This end housing carries a servo motor on its machine and holds the shaft's locating bearing; 20,000 are needed a year. Depths run rearward from the mounting face: the machine has a 110 mm bore for a pilot 3 mm high, and four M8 bolts at 45° on a 145 mm circle within a 130 mm square; a 30 × 45 × 7 oil seal starts at −3, a 40 mm circlip turns at 4.5 to 6, and a 62 × 16 bearing starts at 6, clamped from behind by an 81 mm plate with four M3 threads at 45° on a 70.5 mm circle; the motor's frame starts at 17, with a 120.1 mm bore, a 1.5 mm O-ring at its mouth and M5 threads at (57.5, 35) seen from the rear, repeated every 90°, and coil ends reach forward to 15.5 between radii 41 and 56. The bearing brings 2,060 N across and 490 N along the axis, in oil splash and to IP67.

One part must align machine, seal, bearing and frame, so I die-cast it in A380 and turn those fits afterwards.

The bearing seat is a hub with a 3.5 mm wall, tied to the outer wall by eight ribs. Seat pressure is only 2,060 / (62 × 16) = 2.1 MPa. The hub's face stops at 21.75 mm, so the bearing stands 0.25 mm proud and the plate really clamps it. A 42 mm bore gives the circlip room.

The rear spigot is 120.06 mm across and 5.5 mm long, so it enters the frame before the O-ring is squeezed. The ribs end at 13 mm, 2.5 mm short of the coil ends.

The M5 heads sit in notches open to the sides, below the mounting face. The M3 heads lie in a recess inside the pilot, each on a bonded seal 7.5 mm across and 1 mm thick, because their holes lead into the motor. Pockets 9.5 mm deep in the mounting face keep the 12 mm plate from casting as thick lumps.

The model, in CadQuery:

```python
"""Front flange."""

from math import cos, radians, sin, tan
import cadquery as cq

FLANGE, FLANGE_T, FLANGE_CORNER_D = 130, 12, 165
PILOT_D, PILOT_H, PILOT_BORE, SEAL_BOSS_D = 110, 3, 100, 54
MOUNT_PCD, MOUNT_HOLE = 145, 9
MOUNT_CHAMFER = 0.4  # cast in at both mouths of each hole
FRAME_AT = 17
CROWN, SIDE_EDGE, FLUTE, FLUTE_R, EDGE_R, BLEND_R = 64.6, 63.8, 42.3, 11, 1.6, 1
STOCK = 0.6
SHORT_DRAFT = 1.4
CORE_DRAFT = 2.5
PIN_DRAFT = 2
LEAD_IN = 0.5
SHUT_OFF = 3.5  # the lean of a screw notch's walls, along which the die's halves shut on each other
FACE_POCKETS = [[(62.2, -14), (62.2, -42.5), (50, -42.5), (40.5, -49.5), (38.5, -46.5), (52, -31), (58.8, -14)], [(62.2, 14), (62.2, 25.6), (54.4, 25.6), (58.8, 14)]]
FACE_POCKET_DEPTH, EAR_DIMPLE, EAR_DIMPLE_D = 9.5, (60, 47), 4.4
TIE, TIE_HOLE = (57.5, 35), 5.5
FRONT_NOTCH_W = 13
FRONT_NOTCH_DEPTH = 7.8
KEEPER_SEAL = (3.6, 7.5, 1)
FRONT_SPIGOT_D = 120
SPIGOT_L = 5.5
SPIGOT_PLAY = 0.04
FLANGE_ROOM_D, FLANGE_WALL, RIB_T, RIB_END = 116, 4.5, 3, 13
FRONT_BEARING = (30, 62, 16)
SEAL = (30, 45, 7)
FRONT_BEARING_AT = 6
FRONT_HUB_D, CLIP_ROOM_D = 69, 42
KEEPER_AT = FRONT_BEARING_AT + FRONT_BEARING[2]
KEEPER_D = 81
KEEPER_PCD = 70.5
KEEPER_HOLE = 3.4
KEEPER_NIP = 0.25  # the outer ring stands proud of the hub, and the keeper clamps it even at its least width of 15.88
HUB_FACE_AT = KEEPER_AT - KEEPER_NIP
FRONT_SPIGOT_END = FRAME_AT + SPIGOT_L
FRONT_SEAT_STRETCH = 0.1


def turned(point, angle):
    a = radians(angle)
    return point[0] * cos(a) - point[1] * sin(a), point[0] * sin(a) + point[1] * cos(a)


def ring_of(point, count, start=0):
    """A point repeated evenly round the axis."""
    return [turned(point, start + 360 * k / count) for k in range(count)]


def lean(height, angle):
    return height * tan(radians(angle))


TIES = ring_of(TIE, 4)
MOUNT_HOLES = ring_of((MOUNT_PCD / 2, 0), 4, 45)
KEEPER_SCREWS = ring_of((KEEPER_PCD / 2, 0), 4, 45)


def round_corners(sketch, points, radius):
    """Round the corners of a sketch that lie at points."""
    for p in points:
        sketch = sketch.vertices(cq.selectors.NearestToPointSelector((p[0], p[1], 0))).fillet(radius).reset()
    return sketch


def revolved(*corners):
    """A half section in radius and z, revolved; a third number rounds that corner."""
    sketch = cq.Sketch().polygon([c[:2] for c in corners + corners[:1]])
    for corner in (c for c in corners if len(c) > 2):
        sketch = round_corners(sketch, [corner], corner[2])
    return cq.Workplane("XZ").placeSketch(sketch).revolve(360, (0, 0, 0), (0, 1, 0))


def copies(solid, places):
    """A solid repeated at places."""
    return cq.Workplane().pushPoints(places).eachpoint(lambda loc: solid.val().moved(loc))


def cored_pin(d, z0, z1, meet):
    """Two tapered pins that meet at a waist of d."""
    return revolved((0, z0), (d / 2 + lean(meet - z0, PIN_DRAFT), z0), (d / 2, meet), (d / 2 + lean(z1 - meet, PIN_DRAFT), z1), (0, z1))


def body_outline():
    quarter = [(CROWN, 0), (SIDE_EDGE, FLUTE), (FLUTE, FLUTE), (FLUTE, SIDE_EDGE)]
    path = cq.Workplane().moveTo(SIDE_EDGE, -FLUTE)
    for angle in range(0, 360, 90):
        crown, edge, flute, end = [turned(p, angle) for p in quarter]
        path = path.threePointArc(crown, edge).lineTo(*flute).lineTo(*end)
    sketch = cq.Sketch().face(path.close().val())
    for corner, radius in (((FLUTE, FLUTE), FLUTE_R), ((SIDE_EDGE, -FLUTE), EDGE_R), ((SIDE_EDGE, FLUTE), EDGE_R)):
        sketch = round_corners(sketch, ring_of(corner, 4), radius)
    return sketch


def cut_square(side, corner_d, radius):
    """A square whose corners are cut to a circle."""
    return cq.Sketch().rect(side, side).circle(corner_d / 2, mode="i").vertices().fillet(radius).reset()


def spigot(d, face, length):
    """A spigot that stands on a face, from its root to its tip."""
    r = (d - SPIGOT_PLAY) / 2
    return [(r, face), (r, face + length - LEAD_IN), (r - LEAD_IN, face + length)]


SEAL_END = SEAL[2] - PILOT_H
FLANGE_REAR = [(FRONT_SPIGOT_D / 2 + 18, FRAME_AT), *spigot(FRONT_SPIGOT_D + FRONT_SEAT_STRETCH, FRAME_AT, SPIGOT_L)]
FLANGE_BEARING_BORE = [(FRONT_BEARING[1] / 2 + LEAD_IN, HUB_FACE_AT), (FRONT_BEARING[1] / 2, HUB_FACE_AT - LEAD_IN), (FRONT_BEARING[1] / 2, FRONT_BEARING_AT), (FRONT_BEARING[1] / 2 - 4, FRONT_BEARING_AT), (FRONT_BEARING[1] / 2 - 4.4, FRONT_BEARING_AT - 0.4), (CLIP_ROOM_D / 2, FRONT_BEARING_AT - 0.4)]
FLANGE_FRONT = [(FLANGE_CORNER_D / 2 + 1, 0), (PILOT_D / 2, 0), (PILOT_D / 2, LEAD_IN - PILOT_H), (PILOT_D / 2 - LEAD_IN, -PILOT_H)]
FLANGE_SEAL_BORE = [(SEAL[1] / 2 + LEAD_IN, -PILOT_H), (SEAL[1] / 2, 1 - PILOT_H), (SEAL[1] / 2, SEAL_END), (CLIP_ROOM_D / 2, SEAL_END), (CLIP_ROOM_D / 2, FRONT_BEARING_AT)]


def flange_plate():
    return (
        cq.Workplane(origin=(0, 0, -STOCK))
        .placeSketch(cut_square(FLANGE, FLANGE_CORNER_D, 3))
        .extrude(FLANGE_T + STOCK, taper=SHORT_DRAFT)
        .faces(">Z")
        .edges()
        .fillet(BLEND_R)
    )


def face_pockets():
    """One quarter's cores, with draft and round corners."""
    cores = cq.Workplane(origin=(0, 0, -STOCK))
    for corners in FACE_POCKETS:
        cores = cores.polyline(corners).close()
    cores = (
        cores.extrude(FACE_POCKET_DEPTH + STOCK, taper=PIN_DRAFT)
        .edges()
        .filter(lambda e: abs(e.tangentAt(0.5).z) > 0.5)
        .fillet(1.3)
    )
    dimples = (
        cq.Workplane(origin=(0, 0, -STOCK))
        .pushPoints([EAR_DIMPLE, EAR_DIMPLE[::-1]])
        .circle(EAR_DIMPLE_D / 2)
        .extrude(FACE_POCKET_DEPTH, taper=CORE_DRAFT)
    )
    return cores.union(dimples)


def flange_notch():
    """Room for the head of a frame screw, open to the nearest side."""
    width = FRONT_NOTCH_W + 0.7
    return (
        cq.Workplane(origin=(TIE[0] + 10, TIE[1], -STOCK))
        .slot2D(20 + width, width)
        .extrude(FRONT_NOTCH_DEPTH + STOCK, taper=SHUT_OFF)
    )


def mount_pin():
    """The core of a mounting hole: its cones are left as chamfers when the hole is drilled and the face is turned."""
    waist, mouth, middle = MOUNT_HOLE / 2 - STOCK, MOUNT_HOLE / 2 + MOUNT_CHAMFER, FLANGE_T / 2
    neck = waist + lean(middle, PIN_DRAFT)
    return revolved((0, -STOCK), (mouth + STOCK, -STOCK), (neck, mouth - neck), (waist, middle), (neck, FLANGE_T - mouth + neck), (mouth, FLANGE_T), (0, FLANGE_T))


def flange_casting():
    top, end, hub_end = -PILOT_H - STOCK, FRONT_SPIGOT_END + STOCK, HUB_FACE_AT + STOCK
    room, hub, deep = FLANGE_ROOM_D / 2, FRONT_HUB_D / 2, lean(end - FLANGE_WALL, CORE_DRAFT)
    seat, lip, pilot, nose = FRONT_BEARING[1] / 2 - 0.3, CLIP_ROOM_D / 2 - STOCK, PILOT_D / 2 + STOCK, FRONT_SPIGOT_D / 2 + STOCK
    body = (
        cq.Workplane(origin=(0, 0, FLANGE_T - BLEND_R))
        .placeSketch(body_outline())
        .extrude(FRAME_AT + STOCK - FLANGE_T + BLEND_R, taper=SHORT_DRAFT)
    )
    casting = (
        flange_plate()
        .union(body)
        .union(revolved((0, top), (pilot - 0.1, top), (pilot, -STOCK), (nose, FRAME_AT), (nose - 0.2, end), (0, end)))
        .cut(revolved((SEAL_BOSS_D / 2, top), (PILOT_BORE / 2, top), (PILOT_BORE / 2 - 0.6, KEEPER_SEAL[2], 1), (SEAL_BOSS_D / 2 + 0.6, KEEPER_SEAL[2], 1)))
        .cut(revolved((0, hub_end), (0, end), (room, end), (room - deep, FLANGE_WALL, 1.5), (hub + deep, FLANGE_WALL, 1.5), (hub, hub_end)))
    )
    # Eight ribs and the keeper's four bosses
    ribs = (
        cq.Workplane(origin=(0, 0, FLANGE_WALL - 1))
        .polarArray((hub + room) / 2, 0, 360, 8)
        .rect(room - hub + 3, RIB_T + 1)
        .extrude(RIB_END - FLANGE_WALL + 1, taper=CORE_DRAFT)
    )
    boss = revolved((0, FLANGE_WALL - 1), (4.4, FLANGE_WALL - 1), (3.7, hub_end), (0, hub_end))
    casting = (
        casting.union(ribs)
        .union(copies(boss, KEEPER_SCREWS))
        .cut(revolved((0, top), (SEAL[1] / 2 - 0.3, top), (SEAL[1] / 2 - 0.7, SEAL_END - STOCK, 0.8), (lip, SEAL_END - STOCK), (lip + 0.1, FRONT_BEARING_AT + STOCK), (seat - 0.5, FRONT_BEARING_AT + STOCK, 0.8), (seat, hub_end), (0, hub_end)))
    )
    for core in (face_pockets(), flange_notch()):
        for angle in range(0, 360, 90):
            casting = casting.cut(core.rotate((0, 0, 0), (0, 0, 1), angle))
    for places, pin in ((MOUNT_HOLES, mount_pin()), (TIES, cored_pin(TIE_HOLE - 1.2, 0, FRAME_AT + 1, FLANGE_T))):
        casting = casting.cut(copies(pin, places))
    return casting


flange = (
    flange_casting()
    .cut(revolved(*FLANGE_REAR, (KEEPER_D / 2 + 2, FRONT_SPIGOT_END), (KEEPER_D / 2 + 2, HUB_FACE_AT), *FLANGE_BEARING_BORE, (0, FRONT_BEARING_AT - 0.4), (0, 30), (FLANGE_REAR[0][0], 30)))
    .cut(revolved(*FLANGE_FRONT, *FLANGE_SEAL_BORE, (0, FRONT_BEARING_AT), (0, -10), (FLANGE_FRONT[0][0], -10)))
)
for places, d in ((MOUNT_HOLES, MOUNT_HOLE), (TIES, TIE_HOLE), (KEEPER_SCREWS, KEEPER_HOLE)):
    flange = flange.cut(cq.Workplane(origin=(0, 0, -10)).pushPoints(places).circle(d / 2).extrude(40))

result = flange
```
